Nose and pump barrel of a 25 µL pipette. Heights from its end, in mm:
- Tip: cone Ø4.75 at the end, widening 0.07 per mm for 10; smooth.
- Piston: 4 mm stroke sweeps 25 µL within 1%. Seal runs between 26 and 9.5. Stem Ø2.6, Ø3 above 50.5; Ø8.2 head runs from 118.5 down to 99.5.
- Piston spring Ø6, standing at 84.
- Piston mount: snaps in from above by two pins, 3.2 wide, tops at 121, reaching 5.05 out.
- Housing: Ø11.1 socket from 101; side windows 104 to 108.5 hold the nose against 13 N at rest, 25 N as a tip is shed. Spring seat presses on its rim at 124. Slides up 2.
- Release ring: Ø11.2 bore, rests at 87, slides up 3; pushing edge at 94.8.
- Ejector sleeve round it: Ø5.7 at 13, Ø7.4 at 81.
- 70 N on the end, 121 °C steam; moulds hold 0.03. 20,000 a year.

25 µL in 4 mm needs a Ø2.82 bore, and 1% of volume is 0.014 mm of it, closer than the mould holds. Draft would also spoil the seal's fit. So the bore is moulded small and reamed for 33 mm, and above that it opens in steps for the stem, spring and head.

PVDF stands steam and cleaning, and is tough enough for spring arms. The cone draws along the axis, so no parting line crosses the tip's seat.

The upper barrel is Ø11.0, with 0.1 mm of play in the socket. Two arms, 4.5 mm wide, are cut free in its wall and carry hooks that reach 0.7 mm past the socket. The hooks' faces are raked 5°, so load draws them outwards. Lower on each arm is a 40° ramp. The ring's 3 mm of travel presses it in 0.65 mm, about 2% strain at the root's inner corners, as the arm's curved section is 2 mm deep, and the hook, further up the arm, moves more and clears. Two eyes in the wall take the mount's pins.

The model, in CadQuery:

```python
"""Cylinder."""

from math import radians, tan
import cadquery as cq

BORE_D = 2.82
LATCH_PLAY = 0.3  # how far a snap can go past its catch
Z_WELL = 84
Z_RING = 87
Z_RAMP = 97.8
Z_HOOK = 104
Z_PIN = 121
Z_SEAT = 124
CONE_D, CONE_TAPER, CONE_L = 4.75, 0.07, 10  # tip cone 200, for 2 to 200 µL tips
SOCKET_D, SOCKET_PLAY, BARREL_BORE_R = 11.1, 0.1, 4.5  # the barrel slides in the housing's reamed socket
BARREL_R = (SOCKET_D - SOCKET_PLAY) / 2
HOOK_R, ARM_W, ARM_ROOT, ARM_TOP, GAP, PIN_W, PIN_H = 6.25, 4.5, 87.5, 106.2, 1, 3.2, 1.5
HOOK_RAKE, RING_RAMP = 5, 40  # load draws the hooks outward; the arms push the release ring back
BORE_L = 33  # the reamed length


def turned(*points):
    """A half section (radius, height), turned about the Z axis."""
    return cq.Workplane("XZ").polyline(points).close().revolve(360, (0, 0), (0, 1))


def pair(width, *points):
    """Two opposite strips, on +X and -X, of a turned section."""
    return turned(*points).intersect(cq.Workplane("XY").box(50, width, 500))


def slot(width, bottom, top, y=0):
    """A block right across the barrel along X, between two heights."""
    return cq.Workplane("XY", origin=(0, y, bottom)).box(20, width, top - bottom, centered=(True, True, False))


def cylinder_bore():
    return turned((0, 0), (BORE_D / 2, 0), (BORE_D / 2, BORE_L), (1.75, BORE_L + 2), (2.3, Z_WELL), (3.15, Z_WELL), (3.2, Z_RING - 1),
                  (BARREL_BORE_R - 0.35, Z_RING), (BARREL_BORE_R, Z_SEAT), (0, Z_SEAT))


r, cone_top, back = BARREL_R, (CONE_D + CONE_TAPER * CONE_L) / 2, BARREL_R - 0.5
ramp, rake = (HOOK_R - r) / tan(radians(RING_RAMP)), (HOOK_R - SOCKET_D / 2) * tan(radians(HOOK_RAKE))

cylinder = (
    turned((0, 0), (CONE_D / 2, 0), (cone_top, CONE_L), (3.48, Z_WELL - 1.5), (r + 0.9, Z_RING - 1.5), (r + 0.9, Z_RING), (r, Z_RING),
           (r, Z_SEAT - 0.8), (r - 0.35, Z_SEAT), (0, Z_SEAT))
    .faces("<Z").edges().fillet(0.6)
    .cut(cylinder_bore())
)

# frees two latch arms, opens eyes for the mount's pins, and flats the barrel along its parting lines
cylinder = (
    cylinder
    .cut(slot(ARM_W + 2 * GAP, ARM_ROOT, ARM_TOP + GAP).cut(slot(ARM_W, ARM_ROOT, ARM_TOP)))
    .cut(slot(PIN_W + 0.3, Z_PIN - PIN_H - LATCH_PLAY, Z_PIN))
    .cut(slot(1, Z_RING, Z_SEAT, y=r + 0.42))
    .cut(slot(1, Z_RING, Z_SEAT, y=-r - 0.42))
)

# on each arm a steep ramp that ends in the release ring's stop, and a hook
cylinder = (
    cylinder
    .union(pair(ARM_W, (back, Z_RAMP - ramp), (r, Z_RAMP - ramp), (HOOK_R, Z_RAMP), (HOOK_R + 0.5, Z_RAMP), (HOOK_R + 0.5, Z_RAMP + 0.4),
                (r, Z_RAMP + 1.1), (back, Z_RAMP + 1.1)))
    .union(pair(ARM_W, (back, Z_HOOK), (r, Z_HOOK), (HOOK_R, Z_HOOK - rake), (HOOK_R, Z_HOOK + 0.4), (r, ARM_TOP), (back, ARM_TOP)))
)

result = cylinder
```
